This shaft carries one driven wheel of a rail cart and takes its torque from a coupling. From the coupling hub's inner end it must fit, in order: that hub, bore 60, at 0 to 70 mm; a lip seal for 70 at 86 to 96; a bearing, bore 80, at 107.5 to 140.5, free to float in its housing; a seal for 90 at 147.5 to 159.5; the wheel's hub, bore 90, at 202 to 312, pressed on from the coupling end; a seal for 90 at 342.5 to 354.5; and a locating bearing, bore 80, at 360 to 393, with a closed cover at 404. The rail pushes up with 42.5 kN at 255.5, the torque reaches 1.1 kNm when the brake drops, and it turns at 21 rpm in grit; 100 a year.

The wheel load lies between the bearings, so bending peaks under the wheel: 42.5 × 131.5 × 121 / 252.5 = 2.7 kNm. Counting the keyed 90 mm seat as only 81 round, that is 51 MPa. At the coupling, 1.1 kNm on a 53 mm core gives 38 MPa in shear. Plain C45 carries both without hardening. The seals are another matter: in grit their lips need a track of about 55 HRC, and plain C45 has only some 200 HB, so they would soon wear grooves in it. So the three seal tracks are induction-hardened to 55 HRC before they are ground.

It is turned from bar, keywayed, hardened on its seal tracks, and ground on its seats and tracks. Diameters rise from 60 through 70 and 80 to 90 mm, so the coupling hub, seals and bearings pass freely to their own seats. So does the wheel: the 61.5 mm before its seat are ground to 89.95 mm, which the seal's h11 allows. Were they 90.00 mm, the same as its bore, it could score the seal track there. The wheel seat is 0.06 mm oversize for the press fit, and a 108 mm collar sets where the wheel stops.

Each bearing sits between a shoulder and a circlip groove. Keyways for 18 × 11 and 25 × 14 keys carry the torque. Centre holes in both ends let every seat be ground on one axis.

CAD program (build123d, mm):

```python
"""Half axle. z runs outward from the middle of the cart; the coupling hub's inner end is at z = 120."""

import math
from build123d import *

GAUGE = 700
BEAM_X = 371
FLANGE_T = 20
FLANGE_PLAY = 5
BOX_W = 222
BOX_IN, BOX_OUT = BEAM_X - BOX_W / 2, BEAM_X + BOX_W / 2
PRESS, BEARING_FIT = 0.06, 0.02  # r6 at 90 and m6 at 80, on the shaft
SLIP, WHEEL_SLIP = 0.03, 0.05  # clearance of ground faces; the wheel passes a seal track on its way to its seat
BEARING_22216 = (80, 140, 33)  # ISO 15
AXLE_SEAL, COVER_SEAL = (90, 110, 12), (70, 90, 10)  # DIN 3760; their three tracks are induction-hardened to 55 HRC, then ground
AXLE_CLIP = (76.5, 2.5, 2.65)  # DIN 471: groove, ring, slot
WHEEL_BORE = 90
HUB_L = 110
HUB_PROUD = 3
HUB_X = GAUGE / 2 - FLANGE_PLAY - FLANGE_T - HUB_PROUD
COLLAR_D, COLLAR_L = 108, 10
AXLE_CENTRE = 8
AXLE_FROM, AXLE_NOSE = 120, 8  # each wheel has an axle of its own, for the lathe
HOUSING_SEAT = -2
RING_T = 3
FIXED_X = BOX_OUT + HOUSING_SEAT  # inboard face of the outer bearing
FLOATING_X = BOX_IN - HOUSING_SEAT - RING_T / 2 - BEARING_22216[2]
AXLE_TO = FIXED_X + BEARING_22216[2] + AXLE_NOSE
STUB_FROM = FLOATING_X - AXLE_NOSE
COUPLING_BORE = 60
COUPLING_HUB_L = 70
WHEEL_KEY, GEAR_KEY, COUPLING_KEY = (25, 14, 100), (25, 14, 140), (18, 11, 63)  # DIN 6885 A
KEYWAY = {6: (3.5, 2.8), 8: (4, 3.3), 10: (5, 3.3), 18: (7, 4.4), 25: (9, 5.4)}  # width: depth in shaft, in hub
KEY_END = HUB_X + HUB_L - 3
COUPLING_KEY_X = AXLE_FROM + COUPLING_HUB_L / 2 - 1
AXLE_GEAR_W, AXLE_GEAR_HUB = 30, 5


def outline(points, plane=Plane.XY):
    """A polygon of (u, v) or (u, v, corner radius)."""
    with BuildSketch(plane) as sketch:
        Polygon(*[p[:2] for p in points], align=None)
        for u, v, radius in (p for p in points if len(p) == 3):
            fillet(sketch.vertices().sort_by_distance((u, v, 0))[0], radius)
    return sketch.sketch


def half_section(points):
    """The (radius, z) section of a turned piece."""
    return outline(points, Plane.XZ)


def stepped(start, steps, lead=1):
    """The (radius, z) outside of a shaft, from (diameter, up to z) steps, with a lead-in on every edge."""
    points, sizes = [], [0, *(d for d, _ in steps), 0]
    for k, (d, end) in enumerate(steps):
        first, last = (min(lead, max(d - other, 0) / 4) for other in (sizes[k], sizes[k + 2]))
        points += [(d / 2 - first, start), (d / 2, start + first)] if first else [(d / 2, start)]
        points += [(d / 2, end - last), (d / 2 - last, end)] if last else [(d / 2, end)]
        start = end
    return points


def centred_section(points, depth):
    """A shaft's section with a 60 degree centre hole in each end."""
    start, end, mouth = points[0][1], points[-1][1], depth * math.tan(math.radians(30))
    return half_section([(0, start + depth), (mouth, start), *points, (mouth, end), (0, end - depth)])


def key_seat(d, z, key):
    """The floor of a DIN 6885 keyway in a shaft, toward +x."""
    with BuildSketch(Plane((d / 2 - KEYWAY[key[0]][0], 0, z), (0, 0, 1), (1, 0, 0))) as sketch:
        SlotOverall(key[2], key[0])
    return sketch.sketch


def groove(inner, outer, z, width):
    """Cuts a ring groove from z upward."""
    revolve(half_section([(inner / 2, z), (outer / 2, z), (outer / 2, z + width), (inner / 2, z + width)]), Axis.Z, mode=Mode.SUBTRACT)


def axle_steps(driven, geared):
    """Diameter and end of each step, from the middle of the cart outward."""
    seat = BEARING_22216[0] + BEARING_FIT
    return [
        *[(COUPLING_BORE - SLIP, AXLE_FROM + COUPLING_HUB_L), (COVER_SEAL[0] - SLIP, STUB_FROM)] * driven,
        (seat, FLOATING_X + BEARING_22216[2]),
        (AXLE_SEAL[0] - WHEEL_SLIP, HUB_X - (AXLE_GEAR_W + AXLE_GEAR_HUB) * geared),
        (WHEEL_BORE + PRESS, HUB_X + HUB_L),
        (COLLAR_D, HUB_X + HUB_L + COLLAR_L),
        (AXLE_SEAL[0], FIXED_X),
        (seat, AXLE_TO),
    ]


COUPLING_SEAT = (COUPLING_BORE, COUPLING_KEY_X, COUPLING_KEY)
WHEEL_SEAT, GEAR_SEAT = ((WHEEL_BORE, KEY_END - key[2] / 2, key) for key in (WHEEL_KEY, GEAR_KEY))


def axle_keys(driven, geared):
    """Seat diameter, middle and size of each key."""
    return [*[COUPLING_SEAT] * driven, GEAR_SEAT if geared else WHEEL_SEAT]


AXLE_GROOVES = (FLOATING_X - AXLE_CLIP[2], FIXED_X + BEARING_22216[2])
driven = True
geared = False

with BuildPart() as axle:
    revolve(centred_section(stepped(AXLE_FROM if driven else STUB_FROM, axle_steps(driven, geared)), AXLE_CENTRE), Axis.Z)
    for z in AXLE_GROOVES:
        groove(AXLE_CLIP[0], WHEEL_BORE, z, AXLE_CLIP[2])
    for seat in axle_keys(driven, geared):
        extrude(key_seat(*seat), 20, mode=Mode.SUBTRACT)

result = axle.part
```
